Behind the robot's base sits a sheet steel box with its plugs. I need the piece that holds this box and a circuit board to the casting.

Heights are from the floor, widths from the middle. The casting's flat rear face has M5 threads at ±62, at heights 21 and 161, and M4 earth threads at -20 and +10, at height 21. Its cable opening spans ±66 from 32 to 142, and a 35 mm harness comes out of it.

The box slides on from behind. It is 157 wide inside and closes from 8 to 192 at the casting. Its floor slopes up toward the back: 30 mm behind the casting, its inside is at height 13.8. Each of its sides has M4 screws 20 mm behind the casting's face, at heights 30, 122 and 176, with no access for a spanner inside. The board, 116 x 42, needs four M3 posts at ±53, at heights 102 and 134.

Box and connectors weigh about 2 kg, and people pull on the plugs. Dry. 600 a year.

The box needs threads on two sides and the board needs them on the back, which makes a channel: one web against the casting and two flanges pointing backward. Laser cutting and two bends in 2 mm DC01 produce it, and zinc plating keeps the earth contacts bare of paint.

It is 156.4 mm wide, so the box slides over with 0.3 mm on each side. The flanges are 28 mm deep, which leaves metal behind the screw line at 20. The 5.4 mm holes in them take self-clinching M4 nuts, as nobody can hold a loose nut inside. Four 4.2 mm holes in the web take clinched board posts.

The web runs from 15 to 186 mm high, within the box. Its window is 130 x 64 mm and ends at height 94. The harness leaves through it, and the board has solid sheet behind it above.

The model, in build123d:

```python
"""Box frame, laid on its web: x is the width from the middle, to the right seen from behind, y the height from the floor, and z runs backward from the casting's face."""

import math
from build123d import *

def grid(us, vs):
    return [(u, v) for u in us for v in vs]


def both(size, about=0):
    return about - size, about + size


def oblong(u0, u1, v0, v1, r):
    """The corner circles of a rounded rectangle, counter-clockwise."""
    return [(u0 + r, v0 + r, r), (u1 - r, v0 + r, r), (u1 - r, v1 - r, r), (u0 + r, v1 - r, r)]


CLEAR = {2.5: 2.9, 3: 3.4, 4: 4.5, 5: 5.5, 6: 6.6, 8: 9, 10: 11, 12: 14}
CLINCH = {3: (4.2, 6.3, 1.5), 4: (5.4, 7.9, 2)}  # self-clinching nuts: hole, body, height
FOOT = 150
EARTH_SCREWS = grid((-20, 10), [21])
FRAME_SCREWS = grid(both(62), (21, 161))
BOX_HALF = 80
BOX_T = 1.5
FRAME_T = 2
FRAME_HALF = BOX_HALF - BOX_T - 0.3
BOX_SCREWS = grid([170], (30, 122, 176))
FRAME_Z, FRAME_DEEP, FRAME_WINDOW = (15, 186), 28, oblong(-65, 65, 30, 94, 5)
JUNCTION_Z = 118
JUNCTION_HOLES = grid(both(53), both(16))
JUNCTION_POSTS = [(u, JUNCTION_Z + v) for u, v in JUNCTION_HOLES]
FRAME_HOLES = [(FRAME_SCREWS, CLEAR[5]), (EARTH_SCREWS, CLEAR[4]), (JUNCTION_POSTS, CLINCH[3][0])]
UP = (Align.CENTER, Align.CENTER, Align.MIN)


def band(circles, inset=0):
    """The face inside a band laid counter-clockwise round circles (x, y, r); a negative radius is a hollow."""
    rings = [(Vector(x, y), r - inset) for x, y, r in circles]
    pairs = list(zip(rings, rings[1:] + rings[:1]))
    ways = [math.atan2((b - a).Y, (b - a).X) - math.acos((ra - rb) / (b - a).length) for (a, ra), (b, rb) in pairs]
    lines = []
    for k, ((a, ra), (b, rb)) in enumerate(pairs):
        sweep_angle = (ways[k] - ways[k - 1]) % math.tau - math.tau * (ra < 0)
        first, middle, last = (Vector(math.cos(t), math.sin(t)) for t in (ways[k - 1], ways[k - 1] + sweep_angle / 2, ways[k]))
        lines += [Edge.make_three_point_arc(a + first * ra, a + middle * ra, a + last * ra), Edge.make_line(a + last * ra, b + last * rb)]
    return Face(Wire(lines))


def pierce(points, d, low, high):
    with Locations(*[(*at, low) for at in points]):
        Cylinder(d / 2, high - low, align=UP, mode=Mode.SUBTRACT)


low, high = FRAME_Z
with BuildPart() as frame:
    extrude(Plane.XZ.offset(-low) * band(oblong(*both(FRAME_HALF), 0, 60, 2 * FRAME_T)), high - low, dir=(0, 1, 0))
    extrude(Plane.XZ.offset(-low) * band(oblong(*both(FRAME_HALF), 0, 60, 2 * FRAME_T), FRAME_T), high - low, dir=(0, 1, 0), mode=Mode.SUBTRACT)
    split(bisect_by=Plane.XY.offset(FRAME_DEEP), keep=Keep.BOTTOM)
    extrude(band(FRAME_WINDOW), FRAME_T, mode=Mode.SUBTRACT)
    for points, d in FRAME_HOLES:
        pierce(points, d, 0, FRAME_T)
    with BuildSketch(Plane.YZ):
        with Locations(*[(z, x - FOOT) for x, z in BOX_SCREWS]):
            Circle(CLINCH[4][0] / 2)
    extrude(amount=BOX_HALF, both=True, mode=Mode.SUBTRACT)

result = frame.part
```
